Two identical jaws, one turned half round about z, pass each other in a gripper. Datum: body centre at its joint face; x is travel, jaw open.

- Housing: x ±13, wall at y 5.8, top at z 13.5; bush below reaches z 4.7. The twin's flank is at y −0.2.
- Crossed rollers, 1.5 mm: centres at y 5.6, z 9.2 and at y 0, z 6.7 and 10.7.
- Wedge: web 4.4 × 4.4 × 4.2 mm, centred at x 0, z 7, rising 3 mm. Its 2.685 mm rib slopes at 45 degrees, crest at y 3.4, and must move the jaw +3 mm.
- End plates: 0.3 mm thick, up to z 12.75, each held by an M2 screw at y 2.9, z 8.2.
- Finger: 10 mm locating width centred on y 0, M3 screw along x at z 17.5.
- Load: 21 N along x at z 38.5.
- 4,000 a year.

Rollers and a sliding rib both work on this piece, so it is 16MnCr5, milled soft, case-hardened, ground and blackened.

The bar is 26 mm long, flush with the housing when open, and 5.2 mm thick. That leaves 0.4 mm to the wall and to the twin. Three 90 degree grooves take the rollers.

The post is 10 × 3.5 mm and 8 mm high. It overhangs the twin with 0.4 mm below it, so only 4.8 mm of its width joins the bar. Bending there is 21 × 25 / 9.6 mm³ = 55 MPa.

A pocket clears the web by 0.15 mm. The 2.7 mm slot gives the rib 0.015 mm of play and runs out through the underside, so a grinding wheel can enter. Its floor leaves 1.1 mm behind the outer groove.

Steps 0.3 mm deep let the end plates in flush, and the lip above keeps them from turning.

The part in CadQuery (millimetres):

```python
"""Jaw. The jaw on the +y side, where it stands when open; the other is the same piece turned half round."""

from math import radians, sqrt, tan
import cadquery as cq

BODY_W, BODY_D = 26, 18
HOUSING_H = 13.5
LEAD_IN = 0.3
RAMP_ANGLE = 30  # of the lead-ins that the rollers pass
RAMP_L = LEAD_IN / tan(radians(RAMP_ANGLE))
STROKE = 3  # of the wedge, and of each jaw
M2, M3 = 2, 3
TAP_DRILL = {M2: 1.6, M3: 2.5}
POINT_ANGLE, THREAD_SINK = 140, 0.1  # a blind thread's depth is that of the tap's tip, whose lead is two pitches long
CHANNEL_W = 11.6
GAP = 0.4  # between the jaws, and between jaw and wall
JAW_T = (CHANNEL_W - 3 * GAP) / 2
JAW_Y = (GAP + JAW_T) / 2
JAW_Z = 5
TRACK_Y = GAP + JAW_T
TRACK_Z, CENTRE_TRACKS_Z = 9.2, (6.7, 10.7)  # the side track lies between the centre ones and preloads both
ROLLER_D = 1.5
PRELOAD = 0.001  # the rollers are graded so much larger than their track, about 10 N on each
VEE = (ROLLER_D - PRELOAD) / sqrt(2)  # from the middle of a track to the root of its groove
RELIEF_W, RELIEF_DEPTH = 0.4, 1.1  # clears the grinding wheel's corner
TRACK_MOUTH = 2.2  # lead-in at the ends of the side tracks
POST_X, POST_T, POST_W, POST_H = 9.25, 3.5, 10, 8
POST_CORNER, POST_TIP, FINGER_HOLE_Z, FINGER_SINK = 0.4, 0.3, 17.5, 3.4
WEDGE_ANGLE = 45  # a rising wedge draws the jaws together
HEAD_L = 4.4
HEAD_H = 4.4
WEB_T = 4.2
HOOK_W = 6.8
SLOT_W, SLOT_START, SLOT_END = 2.7, -5.5, 6.1  # wide enough for a grinding wheel; its ends, from the wedge's middle
CREST_PLAY = 0.01
WEB_PLAY, END_PLAY, POCKET_R = 0.15, 0.2, 1.1  # the web touches nothing
HEAD_Z = 7  # with the jaws open
SLOT_FLOOR = HOOK_W / 2 + CREST_PLAY
POCKET_L, POCKET_TOP = HEAD_L + STROKE + 2 * END_PLAY, HEAD_Z + HEAD_H / 2 + STROKE + END_PLAY
LIP_Z = 12.8
RETAINER_T = 0.3
END_SCREW_Y = 2.9
END_SCREW_Z = 8.2
END_THREAD = 3.6
END_DRILL = 4.2


def point_length(d):
    return d / 2 / tan(radians(POINT_ANGLE / 2))


def tapped(size, thread, depth):
    """A blind tapped hole with a countersunk mouth, from z = 0 down."""
    r, core = size / 2, TAP_DRILL[size] / 2
    return (
        cq.Workplane("XZ")
        .polyline([(0, 0), (0, -depth - point_length(2 * core)), (core, -depth), (core, -thread),
                   (r, -thread), (r, -THREAD_SINK), (r + THREAD_SINK, 0)])
        .close()
        .revolve(360, (0, 0, 0), (0, 1, 0))
    )


def ramp(mouth):
    """A conical lead-in, from its mouth at z = 0 down to a little more than LEAD_IN narrower a side."""
    cone = cq.Solid.makeCone(mouth / 2, mouth / 2 - 1.5 * LEAD_IN, 1.5 * RAMP_L,
                             cq.Vector(0, 0, 0), cq.Vector(0, 0, -1))
    return cq.Workplane(obj=cone)


def track_room(points):
    """The room of the roller tracks: two 90 degree grooves with a relief in each root."""
    grooves = cq.Workplane("YZ").pushPoints(points).polygon(4, 2 * VEE).extrude(BODY_W / 2, both=True)
    reliefs = cq.Workplane("YZ").pushPoints(points).rect(2 * RELIEF_DEPTH, RELIEF_W).extrude(BODY_W / 2, both=True)
    return grooves.union(reliefs)


# Post, which overhangs the other jaw
post = (
    cq.Workplane("XY", origin=(-POST_X, 0, HOUSING_H))
    .box(POST_T, POST_W, POST_H, centered=(True, True, False))
    .edges("|Z").chamfer(POST_CORNER)
    .faces(">Z").edges().chamfer(POST_TIP)
)
post = post.cut(
    cq.Workplane("XY", origin=(0, GAP / 2 - POST_W / 2, HOUSING_H))
    .box(BODY_W, POST_W, GAP, centered=(True, True, False))
)
for side in ("<X", ">X"):
    post = (
        post.faces(side).workplane(origin=(-POST_X, 0, FINGER_HOLE_Z))
        .cskHole(M3, FINGER_SINK, 90, POST_T)
    )

# Bar with two raceways in its inner flank and one in its outer
bar = (
    cq.Workplane("XY", origin=(0, JAW_Y, JAW_Z))
    .box(BODY_W, JAW_T, HOUSING_H - JAW_Z, centered=(True, True, False))
    .edges(">Z and |Y").chamfer(LEAD_IN)
    .cut(track_room([(0, z) for z in CENTRE_TRACKS_Z] + [(TRACK_Y, TRACK_Z)]))
)
jaw = bar.union(post)

# Pocket for the wedge's web, and the oblique slot for its rib
pocket = (
    cq.Workplane("XZ", origin=(-STROKE / 2, GAP / 2, POCKET_TOP / 2))
    .rect(POCKET_L, POCKET_TOP)
    .extrude(-(WEB_T / 2 + WEB_PLAY - GAP / 2))
    .edges("|Y").fillet(POCKET_R)
)
slot = (
    cq.Workplane("XZ", origin=(0, GAP / 2, HEAD_Z))
    .transformed(rotate=(0, 0, 90 + WEDGE_ANGLE))
    .center((SLOT_START + SLOT_END) / 2, 0)
    .slot2D(SLOT_END - SLOT_START + SLOT_W, SLOT_W)
    .extrude(-(SLOT_FLOOR - GAP / 2))
)
jaw = jaw.cut(pocket).cut(slot)

# At each end: the retainer's step, its thread, and the side track's lead-in
END_X = BODY_W / 2 - RETAINER_T
step = (
    cq.Workplane("XY", origin=(BODY_W / 2, 0, 0))
    .box(2 * RETAINER_T, BODY_D, LIP_Z, centered=(True, True, False))
)
end_hole = (
    tapped(M2, END_THREAD, END_DRILL)
    .rotate((0, 0, 0), (0, 1, 0), 90)
    .translate((END_X, END_SCREW_Y, END_SCREW_Z))
)
lead_in = (
    ramp(TRACK_MOUTH)
    .rotate((0, 0, 0), (0, 1, 0), 90)
    .translate((END_X, TRACK_Y, TRACK_Z))
)
for tool in (step, end_hole, lead_in):
    jaw = jaw.cut(tool).cut(tool.mirror("YZ"))

result = jaw
```
